On a seat gripper, one part has to close the open end of a horizontal box tube, 76.2 mm wide and 101.6 mm high, and reach down so that the seat's front edge rests against it. All heights run from the tube's centre line. The stop must reach at least 240 mm down; the rails that carry the seat lie 356 mm down. A handlebar is welded across its face at 215 mm down, with grips rising 180 mm from the bar, and two hands may push them with 600 N in all. A button box is held by two M5 screws, at 20 mm right and 15 mm down, and at 20 mm left and 165 mm down. Twenty a year are needed, for indoor use.

One flat plate can do all four jobs, so I cut it from 9.53 mm S355 and bend nothing. It is 70.2 mm wide and its top lies 47.8 mm above the centre line. That leaves a 3 mm land of the tube's end showing at the top and sides for the weld. The corners follow the tube with a 6.5 mm radius. The lower end is 250 mm down, which leaves over 100 mm to the rails.

The hands decide the thickness. 600 N at 180 mm is 108 N m, and beside the lower M5 hole the plate carries it at about 110 MPa. It is also thick enough to tap, so the button box needs no nuts; the upper one would lie inside the closed tube, out of reach.

The part in CadQuery (millimetres):

```python
"""Seat stop. Closes the tool arm, and carries the low handlebar and button box."""

import cadquery as cq

T10 = 9.53
TUBE_R = 9.5  # corner of the box sections
CAP_INSET = 3  # an end cap leaves this land for its weld
LOW_BUTTON_Z = -90
TOOL_ARM_WIDE = 76.2
TOOL_ARM_HIGH = 101.6
SEAT_STOP_LOW = -250  # the plate's lower end; the seat's front edge lies against this plate
LOW_BUTTON_BOX_SCREW = 5
LOW_BUTTON_BOX_FIXINGS = [(-20, -75), (20, 75)]
SEAT_STOP_HOLES = [(x, LOW_BUTTON_Z + y) for x, y in LOW_BUTTON_BOX_FIXINGS]

top = TOOL_ARM_HIGH / 2 - CAP_INSET
plate = (
    cq.Workplane("XY", origin=(0, SEAT_STOP_LOW, 0))
    .box(TOOL_ARM_WIDE - 2 * CAP_INSET, top - SEAT_STOP_LOW, T10, centered=(True, False, False))
    .edges("|Z")
    .fillet(TUBE_R - CAP_INSET)
    .faces(">Z")
    .workplane(origin=(0, 0, 0))
    .pushPoints(SEAT_STOP_HOLES)
    .hole(LOW_BUTTON_BOX_SCREW)
)

result = plate
```
